- Each corner of a robot carriage needs a block that holds one roller above and one below a flat rail.
- Datum: underside of the carriage deck, to which the block is welded.
- Rail: 35 mm thick, its top 107 mm below the datum. The rail's edge is 5 mm from the block's inner face.
- Rollers: Ø90, on Ø30 studs 88 mm long with M30 × 1.5 thread over the last 22 mm and an 18 mm nut, 46 across flats. The studs are 1 mm eccentric, and are turned to set the rollers to the rail. Axes are level, 62 and 187 mm below the datum.
- Ends: a 20 mm side web meets one end, down to 115 mm below the datum. A guide-roller housing meets the other, from 83 to 153 mm down. These ends are 150 mm apart.
- Load: 18 kN upward on the upper stud, 22.5 mm from the face; about 7 kN downward on the lower.
- The outer face must not pass the deck's edge, 90 mm from the inner face. Nuts must not project.
- 240 a year.

The studs are cantilevers, so they need a long bore in one solid piece. I flame-cut the block from 90 mm S235 plate, which also welds to deck, web and housing.

A recess 22 mm deep hides each 18 mm nut and leaves 68 mm of bore to hold the stud. It is Ø76, to let a socket turn the 46 mm nut. Stud, nut and bore lengths agree: 68 + 18 = 86 of the 88 mm.

The upper part is 150 mm wide, because web and housing are welded to its ends. The web ends 115 mm below the deck. The housing hangs lower, but is welded only down to 127 mm, along 44 of its 70 mm. There the block narrows to 116 mm, which still leaves 20 mm beside the recess. The inner corners of the step are rounded to 12 mm.

The two bores place the rollers, and the eccentric studs then set the gap for the rail. The studs take up only 1 mm either way and can't mend a tilted bore. The bores are therefore made after the carriage has been welded and stress-relieved, in line with those of the other blocks.

CAD program (CadQuery, mm):

```python
"""Roller block. Lies flat: x along the track, y up, z from the rollers outward.
y is the height above the floor, with the deck's underside at y = 427; the inner face is at z = 0."""

import cadquery as cq

LEAD_IN = 0.8
SKIM = 2
BEAM_TOP = 285
RAIL_H = 35
DECK_T = 25
DECK_TOP = 450
DECK_LOW = DECK_TOP + SKIM - DECK_T
BLOCK_W, BLOCK_T, BLOCK_LOW, BLOCK_STEP = 150, 90, 195, 300
ROLLER = (90, 35, 30, 88)
ROLLERS_Z, NUT_SUNK = (BEAM_TOP + RAIL_H + ROLLER[0] / 2, BEAM_TOP - ROLLER[0] / 2), 22

a, b = BLOCK_W / 2, BLOCK_W / 2 - 17
block = (
    cq.Workplane("XY")
    .polyline([
        (-b, BLOCK_LOW), (b, BLOCK_LOW), (b, BLOCK_STEP - 10), (a, BLOCK_STEP),
        (a, DECK_LOW), (-a, DECK_LOW), (-a, BLOCK_STEP), (-b, BLOCK_STEP - 10),
    ])
    .close()
    .extrude(BLOCK_T)
)
block = block.edges("|Z").filter(lambda e: abs(e.Center().y - (BLOCK_STEP - 10)) < 0.01).fillet(12)
block = block.edges("|Z and <Y").fillet(6)

# stud bores with nut recesses
block = (
    block.faces(">Z")
    .workplane(origin=(0, 0, 0))
    .pushPoints([(0, z) for z in ROLLERS_Z])
    .cboreHole(ROLLER[2], 76, NUT_SUNK)
)

# lead-in at the floor of each recess
block = (
    block.edges("%CIRCLE")
    .filter(lambda e: abs(e.radius() - ROLLER[2] / 2) < 0.01 and e.Center().z > 1)
    .chamfer(LEAD_IN)
)

result = block
```
